The hand of a 16 kg robot tilts ±130° on a round wrist head, and this housing is its frame. From the crossing of tilt and forearm axes, the head is 54 mm in radius and 98 mm across its side faces; behind it the neck narrows to 69 mm. On one side a driving cap with an 89.9 mm spigot joins 60 mm out. On the other, a 78 mm bearing, 10 mm wide, sits flush with a face 62 mm out, where a belt runs to a second shaft. That shaft is parallel to the tilt axis, 80 mm ahead, in a bush of 36 mm pilot, and turns a bevel pair. The tool's reducer, 56 mm pilot and 90 mm flange, seats 122 mm ahead. Five M4 screws hold a cover over the belt, and the belt's tension roller stands on another, 43.5 mm ahead and 16.3 mm aside. On the cap's side an M8 gauge cartridge slants in at 45°; its sprung pin ends 20 mm from its seat, just off the head, 54 mm ahead and 36 mm from the middle, and is pushed from there into the tilt's zero notch. The load is 157 N, 308 mm ahead and 120 mm off the axis; the tilt drive peaks at 130 Nm. Expect coolant mist, and 1,500 housings a year.

The head has to be held from both sides, so the housing is a fork with a bell-shaped nose for the tool's reducer. Its curved, hollow form suits sand casting in A356, on its side with two cores: one for the throat and one for the gear room.

The throat is 101 mm wide, which leaves 1.5 mm on each side of the head. The cheeks are 9.5 and 11.5 mm thick; the thicker one holds the support bearing. The web between them starts 56 mm ahead, 2 mm clear of the head. In plan it is shaped like a bullet, so that it passes the neck at 130°. Radii of 20 and 11 mm blend it into the cheeks, where the load of 157 x √(0.308² + 0.12²) = 52 Nm turns the corner. On the cap's side the drive's peak of 130 Nm turns it too, and governs. Just there, across the middle 40 mm, the room cut for the head, 55 mm in radius, takes the 11 mm blend away and leaves a sharp corner; on the other side it leaves 12 mm. The edge of that room on the cap's side must be rounded by 3 mm, which still clears the head by over 1 mm.

Between throat and gear room the wall is only about 4.5 mm, so the cores must be placed with care. All bearing and reducer seats are milled after casting.

The part in FreeCAD (millimetres):

```python
"""Tilting housing. X points ahead, and Z along the tilt axis toward the driving cap; A5 is the tilt, and A6 the tool's turn."""

import math
import FreeCAD as App
import Part
from FreeCAD import Vector

X, Y, Z = Vector(1, 0, 0), Vector(0, 1, 0), Vector(0, 0, 1)
DRAFT = 2
PITCH = {3: 0.5, 4: 0.7, 8: 1.25}


def polar(radius, angle):
    return radius * math.cos(math.radians(angle)), radius * math.sin(math.radians(angle))


def ring(radius, count, start=0):
    return [polar(radius, start + 360 * k / count) for k in range(count)]


def grid(xs, ys):
    return [(x, y) for x in xs for y in ys]


def face(origin, normal):
    """A working face; its normal points out of the metal."""
    across = Y if abs(normal.x) > 0.9 else X
    across = across - normal * across.dot(normal)
    return App.Placement(Vector(*origin), App.Rotation(across, normal.cross(across), normal, "ZXY"))


def raised(angle):
    """The direction in the XZ plane that lies so many degrees from +X toward +Z."""
    x, z = polar(1, angle)
    return Vector(x, 0, z)


def lean(height, angle=DRAFT):
    return height * math.tan(math.radians(angle))


def play(d):
    """Clearance of a pilot in a milled bore. It comes off a made pilot, and goes on the bore for a bought one."""
    return 0.1 if d > 80 else 0.06


def bore_for(pilot):
    return pilot + play(pilot)


def tap_drill(size):
    return {8: 6.8}.get(size, size - PITCH[size])


def spun(outline):
    """The solid that an outline of (radius, z) sweeps about Z."""
    points = [Vector(r, 0, z) for r, z in outline]
    return Part.Face(Part.makePolygon(points + points[:1])).revolve(Vector(0, 0, 0), Z, 360)


def seat(place, d, depth=0, stock=0, lead=0):
    """A milled round face or recess. lead: the chamfer at the mouth of a fit."""
    r = d / 2
    mouth = [(r, -lead), (r + lead, 0)] if lead else [(r, stock)]
    tool = spun([(0, -depth), (r, -depth), *mouth, (0, mouth[-1][1])])
    return [tool.transformed(place.toMatrix())]


def tapped(place, points, d, depth, through=False, stock=0, bored=0):
    """A pattern of tapped holes. bored: the depth of the tap drill, where it is not the usual one."""
    r, pilot = d / 2, tap_drill(d) / 2
    outline = [(0, stock), (r, stock), (r, -depth)]
    if through:
        outline += [(0, -depth)]
    else:
        pilot_depth = bored or depth + 3 * PITCH[d]
        tip = pilot * math.tan(math.radians(20))
        outline += [(pilot, -depth), (pilot, -pilot_depth), (0, -pilot_depth - tip)]
    tool = spun(outline)
    return [tool.transformed((place * App.Placement(Vector(x, y, 0), App.Rotation())).toMatrix()) for x, y in points]


PRESS = 0.01
CENTRE = [(0, 0)]
A6_FLANGE, A6_FLANGE_TOP, A6_PILOT = 90, 23, 56
A6_CASE_RING = ring(40, 8, 180 / 8)
GAUGE_REACH, GAUGE_THREAD = 20, 8

HEAD_RADIUS = 54
CARTRIDGE_PILOT = 36
CARTRIDGE_SCREWS = ring(23, 4, 45)
A5_GAUGE_ANGLE, A5_GAUGE_Z = 45, 36  # the cartridge slants down through the top of the tilting housing's web
A5_GAUGE_FACE = face(Vector(HEAD_RADIUS, 0, A5_GAUGE_Z) + raised(A5_GAUGE_ANGLE) * GAUGE_REACH, raised(A5_GAUGE_ANGLE))
FORK_RADIUS, FORK_GAP, FORK_TOP, FORK_BOTTOM, SECOND_SHAFT = 53.5, 50.5, 60, -62, 80
A6_FACE, CAP_PILOT = 145, 90
FORK_NOSE = A6_FACE - A6_FLANGE_TOP
FORK_ROWS = [
    (-68, -50, 121, 0, -50, 50, 0.55, 0.7),
    (-35, -51, 120, 0, -51, 51, 0.55, 0.68),
    (0, -53, 119, 0, -53, 53, 0.55, 0.64),
    (30, -54, 118, 0, -54, 54, 0.56, 0.5),
    (48, -54, 104, 0, -54, 54, 0.56, 0.4),
    (66, -54, 64, 0, -54, 54, 0.56, 0.5),
]
NOSE_ROWS = [(20, 72), (32, 88), (41, 103), (44.5, 115), (A6_FLANGE / 2, FORK_NOSE + 5)]  # radius and x of the bell that carries the A6 reducer
FORK_THROAT, THROAT_BLENDS = [(56, 0), (65, 19), (124, 47)], (20, 11)
COVER_SCREWS, CAP_SCREWS = grid((-30,), (-30, 30)) + grid((40,), (-40, 40)) + [(113, 0)], ring(50.5, 16, 11.25)
IDLER_AT = (42, 16.3)
IDLER_THROW = 1.5
FORK_CUTS = [
    # cap face, register and screws
    seat(face((0, 0, FORK_TOP), Z), 180, stock=7),
    seat(face((0, 0, FORK_TOP), Z), CAP_PILOT, 11, lead=0.5),
    tapped(face((0, 0, FORK_TOP), Z), CAP_SCREWS, 3, FORK_TOP - FORK_GAP, through=True),
    # cover face
    [Part.makeBox(196, 130, 7, Vector(33 - 196 / 2, -130 / 2, FORK_BOTTOM - 7))],
    # support bearing and trunnion way
    seat(face((0, 0, FORK_BOTTOM), -Z), 78 - PRESS, 10, lead=0.5),
    seat(face((0, 0, FORK_BOTTOM + 10), -Z), 73, 3),
    # cartridge bore and screws
    seat(face((SECOND_SHAFT, 0, FORK_BOTTOM), -Z), CARTRIDGE_PILOT, 56, lead=0.5),
    tapped(face((SECOND_SHAFT, 0, FORK_BOTTOM), -Z), CARTRIDGE_SCREWS, 4, 10),
    # cover screws and idler screw
    tapped(face((0, 0, FORK_BOTTOM), -Z), COVER_SCREWS, 4, 7.5),
    tapped(face((IDLER_THROW, 0, FORK_BOTTOM), -Z), [IDLER_AT], 4, -FORK_BOTTOM - FORK_GAP, through=True),
    # reducer face, pilot, gear way and screws
    seat(face((FORK_NOSE, 0, 0), X), 100, stock=7),
    seat(face((FORK_NOSE, 0, 0), X), bore_for(A6_PILOT), 14, lead=0.5),
    seat(face((FORK_NOSE - 14, 0, 0), X), 38, 22),
    tapped(face((FORK_NOSE, 0, 0), X), A6_CASE_RING, 4, 10),
    # gauge seat, the cartridge's thread, and the way for its pin
    seat(A5_GAUGE_FACE, 18, stock=20),
    tapped(A5_GAUGE_FACE, CENTRE, GAUGE_THREAD, 10, stock=1, bored=22 + 1),
]


def oval(at, start, end, widest, low, high, full_start, full_end):
    """A cast section from start to end along its parting line; a fullness of 0.55 is elliptic, 1 nearly square."""

    def quarter(tip, full, side):
        inward = math.copysign(lean(abs(side) * full), widest - tip)
        return [Vector(tip, 0, at), Vector(tip + inward, side * full, at), Vector(widest + (tip - widest) * full, side, at)]

    # each side is one smooth curve from tip to tip, with its knot at the widest point
    edges = []
    for side, tips in ((high, ((end, full_end), (start, full_start))), (low, ((start, full_start), (end, full_end)))):
        first, second = [quarter(tip, full, side) for tip, full in tips]
        knot = (widest - first[-1].x) / (second[-1].x - first[-1].x)
        curve = Part.BSplineCurve()
        curve.buildFromPolesMultsKnots(first + second[::-1], [4, 2, 4], [0, knot, 1], False, 3)
        edges.append(curve.toShape())
    return Part.Wire(edges)


def evenly(rows, count):
    """Rows at even steps, on curves that pass through the given ones and never overshoot them."""
    rates = [[(v - u) / (b[0] - a[0]) for u, v in zip(a, b)] for a, b in zip(rows, rows[1:])]
    slopes = [rates[0], *([2 * p * q / (p + q) if p * q > 0 else 0 for p, q in zip(a, b)] for a, b in zip(rates, rates[1:])), rates[-1]]
    result = []
    for step in range(count):
        at = rows[0][0] + (rows[-1][0] - rows[0][0]) * step / (count - 1)
        k = sum(row[0] <= at for row in rows[1:-1])
        h = rows[k + 1][0] - rows[k][0]
        t = (at - rows[k][0]) / h
        result.append([(1 - t) ** 2 * ((1 + 2 * t) * a + t * h * p) + t * t * ((3 - 2 * t) * b + (t - 1) * h * q)
                       for a, b, p, q in zip(rows[k], rows[k + 1], slopes[k], slopes[k + 1])])
    return result


def sculpted(rows):
    """A smooth body through cast sections along Z."""
    return Part.makeLoft([oval(*row) for row in evenly(rows, 21)], True, False, False, 8)


def bell(rows):
    """A flared body about X, through rows of (radius, x)."""
    points = [Vector(x, 0, r) for r, x in rows]
    side = Part.BSplineCurve()
    side.interpolate(points)
    back = Part.makePolygon([points[-1], Vector(rows[-1][1], 0, 0), Vector(rows[0][1], 0, 0), points[0]])
    return Part.Face(Part.Wire([side.toShape()] + back.Edges)).revolve(Vector(0, 0, 0), X, 360)


def rims(shape, z):
    """The round edges at a height."""
    return [e for e in shape.Edges if abs(e.CenterOfMass.z - z) < 0.01 and isinstance(e.Curve, Part.Circle)]


def fork_throat():
    (tip, _), (x, y), (front, half) = FORK_THROAT
    side = FORK_RADIUS + 20
    low = -FORK_GAP
    # the side arcs run on tangent from the nose, so their centres lie on the lines through its centre
    nose_radius = ((x - tip) ** 2 + y ** 2) / (2 * (x - tip))
    start, end = Vector(x, y, low), Vector(front, half, low)
    inward = (Vector(tip + nose_radius, 0, low) - start).normalize()
    chord = end - start
    radius = chord.dot(chord) / (2 * chord.dot(inward))
    centre = start + inward * radius
    middle = centre + ((start + end) * 0.5 - centre).normalize() * radius

    nose = Part.Arc(Vector(x, -y, low), Vector(tip, 0, low), start).toShape()
    left = Part.Arc(start, middle, end).toShape()
    right = Part.Arc(Vector(front, -half, low), Vector(middle.x, -middle.y, low), Vector(x, -y, low)).toShape()
    outside = Part.makePolygon([Vector(px, py, low) for px, py in (
        (front, half), (front, side), (-side, side), (-side, -side), (front, -side), (front, -half))])
    throat = Part.Face(Part.Wire([nose, left] + outside.Edges + [right])).extrude(Vector(0, 0, 2 * FORK_GAP))
    for level, blend in zip((-FORK_GAP, FORK_GAP), THROAT_BLENDS):
        throat = throat.makeFillet(blend, rims(throat, level))

    head = Part.makeCone(HEAD_RADIUS + 1.5, HEAD_RADIUS + 1, 2 * FORK_GAP, Vector(0, 0, -FORK_GAP))
    head = head.makeFillet(12, rims(head, -FORK_GAP))
    head = head.rotated(Vector(0, 0, 0), Z, 180)  # the seam goes to the open side
    return throat.fuse(head).removeSplitter()


def fork_gear_room():
    room = spun([(0, -24), (14, -24), (19.5, -22), (19.5, 21), (0, 21)])
    room = room.makeFillet(8, rims(room, 21))
    return room.translated(Vector(SECOND_SHAFT, 0, 0))


piece = sculpted(FORK_ROWS).fuse(bell(NOSE_ROWS))
for core in (fork_throat(), fork_gear_room()):
    piece = piece.cut(core)
for tools in FORK_CUTS:
    piece = piece.cut(tools)

result = piece
Part.show(result)
```
